Four quadcopter arms meet at the middle of the frame, and this plate holds their roots up against a larger plate above; at full thrust each root presses down on it with about 50 N near its inner bolt. Eight M3 x 10 button screws, heads 5.7 mm across and 1.65 mm high, come up through it at (±8.9, ±8) and (±28.7, ±28.7) from the frame's centre, into threads that begin 5.2 mm above its upper face and need at least 3 mm of screw. The floor is 6 mm below that upper face when the craft stands, nothing may touch it, and 500 plates are needed a year.

The screw length decides the details. Through a plain 2 mm plate, an M3 x 10 would reach 8 mm above the upper face and catch only 2.8 mm of thread. I sink a spot face of 6.2 mm diameter and 0.4 mm depth under each head, which brings the engagement to 3.2 mm. The heads then end 3.25 mm below the upper face, 2.75 mm off the floor.

The plate is routed from 2 mm phenolic laminate, with 1.6 mm left under each head. Its outline follows the bolts: a lobe of 6.3 mm radius at each outer one, hollow sides between them, and a notch at front and rear. Two triangular windows remove laminate between the inner bolts and the side edges, where no arm runs.

CAD program (build123d, mm):

```python
"""Clamp plate, underside up: its upper face in the craft is at z = 0, and the screw heads' spot faces are sunk from z = 2 to z = 1.6."""

from math import asin, atan2, cos, hypot, sin
from build123d import *

M3_CLEAR = 3.2
WINDOW_R = 1.2
PLATE_T = 2
OUTER_BOLT, INNER_BOLT = 28.7, (8.9, 8)  # the inner bolt is off the diagonal: an arm the wrong way up meets its neighbour before its holes line up
LOBE_R, WAIST_Y, WAIST_R = 6.3, 20.5, 29
SPOT_D, SPOT_DEPTH = 6.2, 0.4  # sunk so far, an M3 x 10 arm bolt takes 3.2 of its nut's thread
CLAMP_NOTCH = (15, 0, -4.5)
CLAMP_WINDOW = [(0, 8.5, WINDOW_R), (9, 17.5, WINDOW_R), (-9, 17.5, WINDOW_R)]
LOBES = [(OUTER_BOLT, OUTER_BOLT, LOBE_R), (0, WAIST_Y + WAIST_R, -WAIST_R), (-OUTER_BOLT, OUTER_BOLT, LOBE_R)]


def corners_of(x, y):
    """A place for each arm, one in each corner."""
    return [(-x, y), (-x, -y), (x, -y), (x, y)]


def square(half):
    """The four corners of a square about the origin."""
    return corners_of(half, half)


def rounded(corners):
    """A face through corners (x, y, radius)."""
    turn = sum(a[0] * b[1] - a[1] * b[0] for a, b in zip(corners, corners[1:] + corners[:1]))
    with BuildSketch(mode=Mode.PRIVATE) as face:
        Polygon(*[c[:2] for c in (corners if turn > 0 else corners[::-1])], align=None)
        for x, y, r in corners:
            if r:
                fillet(face.vertices().sort_by_distance((x, y, 0))[0], r)
    return face.sketch


def wrapped(arcs):
    """A face of arcs (centre x, centre y, radius) and their tangents, anticlockwise; hollow arcs are negative."""
    tangents = []
    for (xa, ya, ra), (xb, yb, rb) in zip(arcs, arcs[1:] + arcs[:1]):
        way = atan2(yb - ya, xb - xa) + asin((ra - rb) / hypot(xb - xa, yb - ya))
        tangents.append([Vector(x + r * sin(way), y - r * cos(way)) for x, y, r in ((xa, ya, ra), (xb, yb, rb))])
    with BuildSketch(mode=Mode.PRIVATE) as face:
        with BuildLine():
            for (start, end), (onward, _) in zip(tangents, tangents[1:] + tangents[:1]):
                Line(start, end)
                TangentArc(end, onward, tangent=end - start)
        make_face()
    return face.sketch


BOLTS = corners_of(*INNER_BOLT) + square(OUTER_BOLT)

half = [CLAMP_NOTCH, *LOBES]
with BuildPart() as plate:
    with BuildSketch():
        add(wrapped(half + [(-x, -y, r) for x, y, r in half]))
        for turn in (0, 180):
            add(rounded(CLAMP_WINDOW).rotate(Axis.Z, turn), mode=Mode.SUBTRACT)
    extrude(amount=PLATE_T)
    with Locations(*[(x, y, PLATE_T) for x, y in BOLTS]):
        CounterBoreHole(M3_CLEAR / 2, SPOT_D / 2, SPOT_DEPTH)

result = plate.part
```
